Five of these gears stand in a row in each of a toy vehicle's two wheel arms and pass the drive from the middle to the wheels at both ends, which makes 500,000 a year. They mesh at 23 mm centres with each other and with 33-tooth gears of module 0.7 and 4.4 mm face width; the middle one also meshes with the 9-tooth pinion that drives it, 14.9 mm away. Each turns on a fixed plastic post of about 5 mm, between two faces 5.0 mm apart; over the middle one the outer face is only a rib, 8.4 to 9.6 mm from the axis. With a wheel blocked, the teeth carry 30 N; normal speed is 140 to 200 rpm in both directions, greased at first and at times under water.

Water and a plastic post decide the material. Acetal hardly swells, slides well on the post and needs no bush, and moulding gives teeth and bore in one shot.

At 23 mm centres and module 0.7, 33 teeth fit with a very small profile shift. With 30 N on a face of 4.4 mm the root sees about 30 MPa. An idler is pushed the same way by both its neighbours, so the post carries up to 60 N. Over 5 × 4.8 mm that is 2.5 MPa, low for such slow running.

The bore is 5.25 mm, which leaves the tapering post at least 0.2 mm of play. The hub is 4.8 mm long between faces 5.0 mm apart, so the gear floats by 0.2 mm and its teeth never rub the case. The middle gear meets its rib with the rim, which ends 0.1 mm short of the hub, so it floats by 0.3 mm; the rib stays inside the roots of the teeth. A recess on one side thins the web to 1.8 mm, which keeps the wall even with the 2.3 mm rim under the teeth, and the moulding rounder.

The part in CadQuery (millimetres):

```python
"""Idler."""

from math import acos, cos, degrees, pi, radians, sin, tan
import cadquery as cq

DRAFT, RIB_DRAFT = 1.0, 0.6
FINE_LASH = 0.07
TRAIN_M = 0.7
Z_TRAIN = 33
TRAIN_PITCH = 23
TRAIN_WIDTH = 4.4
TRAIN_SHIFT = (TRAIN_PITCH / TRAIN_M - Z_TRAIN) / 2
TRAIN_FACE = 74.5
POST_D = 5
IDLER_TOP = 79


def slope(height, draft=DRAFT):
    return abs(height) * tan(radians(draft))


def polar(r, angle):
    return r * cos(radians(angle)), r * sin(radians(angle))


def gear(module, teeth, shift=0.0, lash=FINE_LASH):
    """Involute teeth of 20 degrees, the first on +x."""
    pitch, pressure = module * teeth / 2, radians(20)
    base, root, tip = pitch * cos(pressure), pitch + module * (shift - 1.25), pitch + module * (0.95 + shift * 0.7)
    involute = lambda a: tan(a) - a
    half = lambda r: degrees((pi * module / 2 + 2 * shift * module * tan(pressure) - lash) / (2 * pitch) + involute(pressure) - involute(acos(min(base / r, 1))))
    low = base if base > root + 0.1 else root
    mid, step = (low + tip) / 2, 360 / teeth
    profile = cq.Workplane("XY").moveTo(*polar(root, -half(root)))
    for k in range(teeth):
        a = k * step
        if low > root:
            profile = profile.lineTo(*polar(low, a - half(low)))
        profile = (
            profile.threePointArc(polar(mid, a - half(mid)), polar(tip, a - half(tip)))
            .lineTo(*polar(tip, a + half(tip)))
            .threePointArc(polar(mid, a + half(mid)), polar(low, a + half(low)))
        )
        if low > root:
            profile = profile.lineTo(*polar(root, a + half(root)))
        profile = profile.threePointArc(polar(root, a + step / 2), polar(root, a + step - half(root)))
    return profile.close()


def train_gear(hub, z0, z1):
    """A wheel of the output stage with a sunk web and a hub from z0 to z1."""
    top, web = TRAIN_WIDTH + 0.1, 1.8
    recess = (
        cq.Workplane("XZ")
        .polyline([(0, web), (16.6 / 2 - slope(top - web), web), (16.6 / 2, top), (0, top)])
        .close()
        .revolve(360, (0, 0), (0, 1))
    )
    boss = (
        cq.Workplane("XZ")
        .polyline([(0, z0), (hub / 2, z0), (hub / 2, 2), (hub / 2 - slope(z1 - 2, RIB_DRAFT), z1), (0, z1)])
        .close()
        .revolve(360, (0, 0), (0, 1))
    )
    return gear(TRAIN_M, Z_TRAIN, TRAIN_SHIFT).extrude(TRAIN_WIDTH).cut(recess).union(boss)


def make_idler():
    bore = cq.Workplane("XY", origin=(0, 0, -1)).circle((POST_D + 0.25) / 2).extrude(11)
    return (
        train_gear(7.6, -0.3, IDLER_TOP - TRAIN_FACE)
        .cut(bore)
        .faces("<Z")
        .edges(cq.selectors.RadiusNthSelector(0))
        .chamfer(0.3)
    )


result = make_idler()
```
